Under a bearing hangs the piece that carries a motor's drive ring and an encoder scale. Zero is the bearing's lower face; minus is down.

It presses on the bearing's inner ring, 30 bore and 32.3 outside. A hub with a 10 mm bore, starting at 0.3, centres it; a platter's pilot comes down this bore to 4.2. Three M1.6 screws on a 16 circle (30, 150, 270 deg) come from above to -2.3. A 2.5 pin at radius 8, 90 deg, reaches -2.7. A fixed lip with a 31.6 bore surrounds it from -0.8 to -0.2.

The alumina drive ring, 27 x 23 x 4, has its top at -2.3. The glass scale, 26 x 20 x 1, faces down at -7.5. Both must be centred while turning. A fixed tube ends at -7.8, and a 5 mm beam passes through.

The motor pushes 59 N sideways at -4.6 and drives with up to 120 mN m. 80 C bake, vacuum, 300 a year.

Everything here is round and on one axis, so it is turned from both ends, and ring seat and pilot are then ground in one holding. I use 420 stainless because aluminium grows more than twice as much and would strain the bonded ceramic and glass in the bake.

The flange is 31.2 across: enough to press on the inner ring, and 0.2 clear of the fixed lip. A 9.98 pilot enters the hub and stops at 3.8, short of the platter's.

The drive ring's seat is 22.9 and the scale's 19.8. The 0.05 and 0.1 of radial room lets each be trued while the rotor turns, and then holds the glue. The ring's top rests on the flange, and the scale on a step of its own, 0.2 below the ring.

The threads are 3 deep, with core holes right through as vents. The pin hole is 2.7, so that the pin only clocks and the pilot does the centring. The bore is 6 for the beam.

CAD program (CadQuery, mm):

```python
"""Ring carrier. Clamps the bearing's inner ring, and carries the drive ring and the scale.
Drawn at its height in the stage: the bearing's lower face, the brief's zero, is at z = 14.3"""

from math import cos, radians, sin
import cadquery as cq

HEIGHT = 23
APERTURE = 6
SEAM_Z = 13.5
LEAD_IN = 0.3
M16 = 1.6
M16_PITCH = 0.35
CLOCK_SLIP = 2.7  # for the ends of the clocking pin; the pilots do the centring
PLATTER_T = 2.5
PLATTER_Z = HEIGHT - PLATTER_T
PILOT_BORE = 10  # H7 in the hub
PILOT_D = PILOT_BORE - 0.02
PLATTER_PILOT_L = 2
SHOULDER_T = 0.8  # the housing's own unbroken shoulder, under the outer ring
BEARING_Z = SEAM_Z + SHOULDER_T
LIP_BORE = 31.6
CARRIER_D = LIP_BORE - 0.4
UNDERCUT_W, UNDERCUT_DEPTH = 0.9, 0.15
ROTOR_PCD, CARRIER_SCREWS, CARRIER_SCREW_START = 16, 3, 30
CLOCK_ANGLE = 90
CARRIER_THREAD = 3
CARRIER_PILOT_TOP = PLATTER_Z - PLATTER_PILOT_L - 0.4  # short of the platter's pilot
RING_ID = 23
RING_H = 4
RING_Z = 8
RING_SEAT_D = RING_ID - 0.1  # bond line, and room to centre the ring within 0.005
SCALE_ID = 20
SCALE_T = 1
SCALE_TOP = RING_Z - 0.2
SCALE_Z = SCALE_TOP - SCALE_T
SCALE_PILOT_D = SCALE_ID - 0.2  # room to centre the track


def polar(r, angle):
    return (r * cos(radians(angle)), r * sin(radians(angle)))


CARRIER_HOLES = [polar(ROTOR_PCD / 2, CARRIER_SCREW_START + k * 360 / CARRIER_SCREWS) for k in range(CARRIER_SCREWS)]
CLOCK_HOLE = polar(ROTOR_PCD / 2, CLOCK_ANGLE)

bore, nose, seat, flange, pilot = APERTURE / 2, SCALE_PILOT_D / 2, RING_SEAT_D / 2, CARRIER_D / 2, PILOT_D / 2
shoulder = RING_Z + RING_H
section = [
    (bore, SCALE_Z),
    (nose - LEAD_IN, SCALE_Z),
    (nose, SCALE_Z + LEAD_IN),
    (nose, SCALE_TOP),
    (seat - LEAD_IN, SCALE_TOP),
    (seat, SCALE_TOP + LEAD_IN),
    (seat, shoulder - UNDERCUT_W),
    (seat - UNDERCUT_DEPTH, shoulder - UNDERCUT_W),
    (seat - UNDERCUT_DEPTH, shoulder),
    (flange - LEAD_IN, shoulder),
    (flange, shoulder + LEAD_IN),
    (flange, BEARING_Z),
    (pilot, BEARING_Z),
    (pilot, CARRIER_PILOT_TOP - LEAD_IN),
    (pilot - LEAD_IN, CARRIER_PILOT_TOP),
    (bore, CARRIER_PILOT_TOP),
]
bearing_face = cq.Workplane("XY", origin=(0, 0, BEARING_Z))

carrier = (
    cq.Workplane("XZ")
    .polyline(section)
    .close()
    .revolve(360, (0, 0, 0), (0, 1, 0))
    .copyWorkplane(bearing_face)
    .pushPoints(CARRIER_HOLES)  # drilled through, to vent
    .cboreHole(M16 - M16_PITCH, M16, CARRIER_THREAD)
    .copyWorkplane(bearing_face)
    .pushPoints([CLOCK_HOLE])
    .cskHole(CLOCK_SLIP, CLOCK_SLIP + 2 * LEAD_IN, 90)
)

result = carrier
```
